- An arm that turns a servo's output into a push on a car's steering link.
- Datum: the shaft's axis, and z 0 at the shaft's upper end.
- Shaft: 25-tooth serration, 5.9 mm over the tips, 5.4 at the roots, from z -3.1 to 0; M3 thread inside.
- Retaining screw: M3 button head, 5.7 x 1.65, which must not stand above the arm.
- The servo's boss, 12.2 mm across with an 8 mm hole, ends at z -3.5; the arm must not touch it, but should shade the hole from grit.
- The servo's case under the boss is 20 mm wide, 10 to each side of the axis, with its roof at z -5.3.
- A ball stud with an M3 shank hangs below the arm 18.5 mm out; its flange seats at z -2.
- Two more link positions are wanted, at 8 and 13.4 mm.
- Stall: 51 N across the arm at the ball, 7.1 mm below the datum. Outdoor use.
- 100,000 a year.

At stall the arm carries 51 N x 18.5 mm = 0.94 N m. Spread over 25 flanks, 0.25 mm high and about 2.4 mm long, that is some 22 MPa, which PA6-GF30 bears. So the arm is moulded on a splined core pin, and no metal insert is needed.

The socket is 0.02 mm tight all round, which takes out play. A 9 mm collar lengthens it by 1 mm and covers the boss's 8 mm hole, 0.5 mm above it.

The arm is 5.2 mm thick and tapers from 11.7 mm at the hub to 7.9 at the tip. At the inner hole, bending is 51 x 10.5 mm on a 10 mm wide section, about 6 MPa. The thickness mainly serves the stud's thread, which is drilled and tapped right through.

A 2 mm deep recess sinks the screw head 0.35 mm below the face. The two spare holes are 2.5 mm, the tapping size for M3. They take a ball stud from above only: hung below the arm at 8 or 13.4 mm, its ball would hit the servo's case as the arm swings.

The part in CadQuery (millimetres):

```python
"""Horn. The arm lies along +x; z = 0 is its underside, 2 mm below the shaft's upper end."""

import math
import cadquery as cq

DRAFT = 0.5  # degrees; the arm narrows a little toward its top face
LEAD_IN, ROOT_R = 0.3, 0.4  # chamfer at each mouth, radius in inside corners
OUTPUT_Z, OUTPUT_L = 20.6, 20.8
SPLINE_D = 5.9
SPLINE_ROOT_D = 5.4
SPLINE_TEETH = 25
SPLINE_LAND = 0.11
HORN_FACE_Z, HORN_T, HORN_HUB_D, HORN_TIP_D, HORN_EDGE_R = 44.6, 5.2, 11.7, 7.9, 0.3
HORN_HUB_R, HORN_TIP_R = HORN_HUB_D / 2, HORN_TIP_D / 2
HORN_HOLES, HORN_HOLE_D = (8, 13.4, 18.5), 2.5
HORN_SINK_D = 3.4
RECESS_D, RECESS_DEPTH = 7.6, 2
HORN_COLLAR_D, HORN_COLLAR_H, HORN_CLEAR_D, SPLINE_PRESS = 9, 1, 3.2, 0.02  # the socket is this much tight all round
STUD_D = 3


def rims(part, z, diameter):
    """The round edges of this diameter at height z."""
    return part.edges("%CIRCLE").filter(
        lambda e: abs(e.Center().z - z) < 0.001 and abs(2 * e.radius() - diameter) < 0.015
    ).vals()


def spline_form(phase=0.0, grow=0.0):
    """The serration's outline, with a tooth at the angle phase."""
    pitch, corners = 2 * math.pi / SPLINE_TEETH, []
    for k in range(SPLINE_TEETH):
        for d, middle in ((SPLINE_D, k), (SPLINE_ROOT_D, k + 0.5)):
            for side in (-1, 1):
                turn = math.radians(phase) + middle * pitch + side * SPLINE_LAND / d
                corners.append(((d / 2 + grow) * math.cos(turn), (d / 2 + grow) * math.sin(turn)))
    return corners


stud_hole = STUD_D

socket_top = OUTPUT_Z + OUTPUT_L - (HORN_FACE_Z - HORN_T)
lean = math.asin((HORN_HUB_R - HORN_TIP_R) / HORN_HOLES[2])
hub, tip = [
    [(x + r * math.sin(lean), side * r * math.cos(lean)) for side in (1, -1)]
    for x, r in ((0, HORN_HUB_R), (HORN_HOLES[2], HORN_TIP_R))
]
horn = (
    cq.Workplane("XY")
    .moveTo(*hub[0])
    .threePointArc((-HORN_HUB_R, 0), hub[1])
    .lineTo(*tip[1])
    .threePointArc((HORN_HOLES[2] + HORN_TIP_R, 0), tip[0])
    .close()
    .extrude(HORN_T, taper=DRAFT)
    .faces(">Z")
    .edges()
    .fillet(HORN_EDGE_R)
)

# collar and splined socket
base = cq.Workplane("XY", origin=(0, 0, -HORN_COLLAR_H))
collar = base.circle(HORN_COLLAR_D / 2).extrude(HORN_COLLAR_H)
mouth = cq.Workplane(
    obj=cq.Solid.makeCone(
        SPLINE_D / 2 + LEAD_IN, SPLINE_D / 2 - 2 * LEAD_IN, 3 * LEAD_IN, pnt=cq.Vector(0, 0, -HORN_COLLAR_H)
    )
)
socket = base.polyline(spline_form(grow=-SPLINE_PRESS)).close().extrude(socket_top + HORN_COLLAR_H)
horn = horn.union(collar).cut(mouth).cut(socket)

# recess for the screw, two spare holes, and the tapped hole for the stud
horn = (
    horn.faces(">Z")
    .workplane(origin=(0, 0, HORN_T))
    .cboreHole(HORN_CLEAR_D, RECESS_D, RECESS_DEPTH)
    .pushPoints([(HORN_HOLES[0], 0)])
    .cskHole(HORN_HOLE_D, HORN_SINK_D, 60)
    .pushPoints([(HORN_HOLES[1], 0)])
    .hole(HORN_HOLE_D)
    .pushPoints([(HORN_HOLES[2], 0)])
    .hole(stud_hole)
)
horn = horn.newObject(rims(horn, 0, HORN_COLLAR_D) + rims(horn, HORN_T - RECESS_DEPTH, RECESS_D)).fillet(ROOT_R)
horn = horn.newObject(rims(horn, 0, STUD_D)).chamfer(LEAD_IN)

result = horn
```
